- Returns a tilting handle to neutral; two work side by side, each pushed forward by its own spring.
- It slides in an aluminium housing. Datum: a shoulder where a 10.2 mm bore, behind, meets a 6.1 mm bore, in front.
- At rest the shoulder must stop it, with its tip just touching a flat aluminium face 12 mm in front.
- That face tilts by up to 10 degrees and pushes it back by about 2.4 mm.
- Spring: 10 mm outside, 7 mm inside. It needs 17 mm of length at rest, behind whatever it pushes on, and ends on a fixed plug. It is solid at 12 mm.
- Spring force up to 120 N. No grease; years of daily use.
- 100 a year.

The neutral position must not depend on two springs balancing, so each plunger stops on the housing by itself. A collar, 10 mm across and 2 mm thick, meets the shoulder and takes the spring behind it.

In front, a 6 mm stem runs in the 6.1 mm bore and ends exactly 12 mm out. Its nose is rounded to a 5 mm radius. A broad end would bear on its rim as soon as the face tilts: a 6 mm flat would need 2.4 + 3 × tan 10° = 2.9 mm of stroke, and there is only 2.6 mm.

Behind the collar the stem goes on for 14.4 mm inside the spring and keeps it straight. After 2.6 mm of stroke this tail meets the plug. At 10 degrees the rounded nose needs 2.4 + 5 × (1 / cos 10° - 1) = 2.5 mm, so the plug must be set with care. The spring still has 2.4 mm before it is solid.

Free-cutting brass would slide dry in the aluminium bore, but its nose wouldn't last. Once the face tilts, a nose with a 1 mm flat scrapes along it on the edge of that flat. Even over the whole flat, 120 N would be 120 / 0.785 = 153 MPa, several times what brass stands in dry sliding; the nose would wear short, and the handle would get play at neutral. So the whole plunger is stainless steel 440C, hardened to 58 HRC, and it needs hardened steel to bear on. The handle's designer is asked for two ground pads of the same steel, 14 × 8 × 2 mm, let in flush with the aluminium face. Each reaches from 3 mm inside its plunger's axis, on the pivot's side, to 5 mm outside, as the contact wanders 2.3 mm outward. One strip across both would weaken the aluminium round the pivot's pin.

The contact sees about 2300 MPa, which hardened steel bears without a dent. Wear is another matter: without grease, bare steel scuffs on steel and picks up aluminium from the bore, so the plunger has a hard carbon coating (DLC) all over. One pair must still be tilted as often as in years of use, and the play at neutral and the wear of the bore measured, before the rest are made. The piece is round throughout, so it is turned from bar and parted off, then hardened, polished, and coated below 200 °C, so that it stays hard.

CAD program (build123d, mm):

```python
"""Plunger."""

from math import radians, sin, tan
from build123d import *

HANDLE_PIVOT = (978, 225)
TONGUE_BACK = 7
CENTRING = {"wire": 1.5, "outer": 10, "coils": 6, "free": {"Lower spring": 23, "Upper spring": 20}, "fitted": 17}
PLUNGER_SEAT = 206
PLUNGER_D = 6
PLUNGER_COLLAR = 2
PLUNGER_STROKE = 2.6
NOSE_R = 5  # hardened and coated, as it scrapes along a steel pad


def outline(corners):
    """A face through corners (x, y) or (x, y, radius)."""
    spots, edges, ends = [Vector(c[0], c[1]) for c in corners], [], []
    for k, corner in enumerate(corners):
        here = spots[k]
        back, on = (spots[k - 1] - here).normalized(), (spots[(k + 1) % len(spots)] - here).normalized()
        r, half = corner[2] if len(corner) > 2 else 0, radians(back.get_angle(on)) / 2
        ends.append((here + back * r / tan(half), here + (back + on).normalized() * (r / sin(half) - r), here + on * r / tan(half)) if r else (here,))
    for before, end in zip([ends[-1], *ends], ends):
        if (end[0] - before[-1]).length > 1e-6:
            edges.append(Edge.make_line(before[-1], end[0]))
        if len(end) > 1:
            edges.append(Edge.make_three_point_arc(*end))
    face = Face(Wire(edges))
    return face if face.normal_at().Z > 0 else -face


def turned(profile, mode=Mode.ADD):
    """Revolves corners (radius, z) about z."""
    revolve(Plane.XZ * outline(profile), Axis.Z, mode=mode)


PLUNGER_NOSE, SPRING_SEAT = HANDLE_PIVOT[1] - TONGUE_BACK - PLUNGER_SEAT, PLUNGER_SEAT - PLUNGER_COLLAR - CENTRING["fitted"]


def plunger_profile():
    """From its tail, which meets the plug at the end of the stroke, to its nose; z = 0 is the housing's shoulder, and z runs forward."""
    r, collar, tail = PLUNGER_D / 2, CENTRING["outer"] / 2, SPRING_SEAT + PLUNGER_STROKE - PLUNGER_SEAT
    rim = PLUNGER_NOSE - NOSE_R + (NOSE_R ** 2 - r ** 2) ** 0.5
    # the last corner is where the tangents at the nose's rim and tip meet; its radius makes the whole nose
    return [(r - 0.5, tail), (r, tail + 0.5), (r, -PLUNGER_COLLAR), (collar, -PLUNGER_COLLAR), (collar, 0), (r, 0), (r, rim), (NOSE_R * (PLUNGER_NOSE - rim) / r, PLUNGER_NOSE, NOSE_R)]


profile = plunger_profile()
with BuildPart() as p:
    turned([(0, profile[0][1]), *profile, (0, PLUNGER_NOSE)])

result = p.part
```
